Seal a plastic frame, 200 x 360 x 2.5 mm, against a flat steel plate. Inside is lye with gas at 60 °C and 0.5 bar, proof 0.75 bar; outside is open air. The frame bears hard on the plate. It will get a groove 3 mm wide and 1.5 mm deep along whatever line you choose, with at least 1.5 mm of wall to any hollow.

Hollows, from the frame's centre, x across and z up:
- on the far face, a recess 1 mm deep out to x ±91.5, z ±106.5;
- on your face, galleries out to z ±114 between x ±78;
- from each gallery a neck 4 mm wide at x -11, ending round a hole at z ±128.

All of these belong inside the seal. Outside it must stay the 8.5 mm holes for alignment bars, at x ±65, z ±125 and at x ±82, z 125; the ports at x ±65, z ±153, each with a ring groove 33 mm across; and another seal's grooves in the far face, 1.5 mm deep, which start at x 4.5 and z ±121.5 and run outward to the right. Half the frames are turned face down during stacking, with the seal already in place. The stack must come apart for repair. We use 2,000 a year.

The line comes first. Over the far recess a 1.5 mm groove would leave no floor at all, so the seal has to run outside it: x ±94.5, which leaves 1.5 mm of wall inside and 4 mm of land outside. At the ends it runs at z ±117, just beyond the galleries, and loops out to z ±134 round each neck. Corners have 5 mm radii.

EPDM stands hot potassium hydroxide, and such a line is best moulded in one piece, with no joint to leak. The bead is 2 mm high, so the hard stop squeezes it 25%. It is 2.2 mm wide at mid-height with flanks sloping 30°. Its section of 3.2 mm² fills less than three quarters of the groove's 4.5 mm², which leaves room for rubber that can't shrink.

Sixteen pips, 3.3 mm across, grip the 3 mm groove and keep the gasket there when the frame is face down. They are only 0.8 mm high, so they don't add to the squeeze.

The model, in CadQuery:

```python
"""Gasket. Seals a half cell on its plate.

Drawn lying flat about the frame's centre: the frame's upright z runs along y here, and z = 0 is the bead's mid-height.
"""

import math

import cadquery as cq

PORT_Z = 153
WINDOW_W = 160
WINDOW_H = 190
DIAPHRAGM_LAP = 6
DIAPHRAGM_PLAY = 0.5
BEAD_W, BEAD_H, BEAD_FLANK = 2.2, 2, 30  # squeezed 25%, 18 to 31% with a groove 0.05 and a bead 0.1 off; it fills the groove to 73%
GROOVE_W = 3
GROOVE_WALL = 1.5
GROOVE_R = 5
GROOVE_MARGIN = GROOVE_WALL + GROOVE_W / 2  # from a groove's middle to the next hollow
PIP_GRIP, PIP_H, PIP_PITCH, PIPS_A_SIDE = 0.3, 0.8, 48, 4  # pips on a bead are wider than its groove, and hold it there face down
OUTER_GROOVE_W = 4
KERB_W = 1
KERB_AT = DIAPHRAGM_LAP + DIAPHRAGM_PLAY
REBATE_W = KERB_AT + KERB_W + OUTER_GROOVE_W
CHANNEL_W = 4
CHANNEL_RUNS = 5
CHANNEL_MARGIN = CHANNEL_W / 2 + GROOVE_MARGIN  # from a channel's middle to its seal's
CHANNEL_PITCH = 2 * CHANNEL_MARGIN
COLLAR_R = 20  # of another seal, on the frame's far face, where it runs round a port
CHANNEL_INNER_X = 11
THROAT_RISE = COLLAR_R - CHANNEL_MARGIN  # from a port's middle up to the first row of its channel
CHANNEL_ROWS = [PORT_Z + THROAT_RISE - i * CHANNEL_PITCH for i in range(CHANNEL_RUNS)]
RISER_Z = CHANNEL_ROWS[-1]
GALLERY_W, NECK_LOOP = 6, 6
GALLERY_Z = WINDOW_H / 2 + REBATE_W + GROOVE_WALL + GALLERY_W / 2
GASKET_X, GASKET_Z = WINDOW_W / 2 + REBATE_W + GROOVE_MARGIN, GALLERY_Z + GALLERY_W / 2 + GROOVE_MARGIN


def row(count, pitch):
    return [(i - (count - 1) / 2) * pitch for i in range(count)]


def gasket_path():
    """The upper half of the way round the window and its galleries, with a loop out round the riser."""
    left, right, top = -CHANNEL_INNER_X - NECK_LOOP, -CHANNEL_INNER_X + NECK_LOOP, RISER_Z + NECK_LOOP
    upper = [(GASKET_X, GASKET_Z), (right, GASKET_Z), (right, top), (left, top), (left, GASKET_Z), (-GASKET_X, GASKET_Z)]
    points = [(GASKET_X, 0), *upper, (-GASKET_X, 0)]
    return cq.Wire.makePolygon([cq.Vector(x, z, 0) for x, z in points]).fillet(GROOVE_R)


def bead(path, height=BEAD_H):
    """A moulded bead along that half path and its mirror image, alike on both sides of z = 0."""
    foot, h = BEAD_W / 2, height / 2
    crest = foot - h * math.tan(math.radians(BEAD_FLANK))
    return (
        cq.Workplane("XZ", origin=(GASKET_X, 0, 0))
        .polyline([(foot, 0), (crest, h), (-crest, h), (-foot, 0), (-crest, -h), (crest, -h)])
        .close()
        .sweep(path)
        .mirror("XZ", union=True)
    )


def pips_round(side, top):
    """Places along the sides and ends of a loop round the window."""
    return [
        *[(x, z) for x in (-side, side) for z in row(PIPS_A_SIDE, PIP_PITCH)],
        *[(x, z) for x in row(PIPS_A_SIDE, PIP_PITCH) for z in (-top, top)],
    ]


pip_w = GROOVE_W + PIP_GRIP
pips = (
    cq.Workplane("XY")
    .pushPoints(pips_round(GASKET_X, GASKET_Z))
    .box(pip_w, pip_w, PIP_H)
    .edges("|Z")
    .chamfer(pip_w / (2 + math.sqrt(2)))  # leaves a regular octagon
)

cord = bead(gasket_path())
seal = cord.union(pips)

result = seal
```
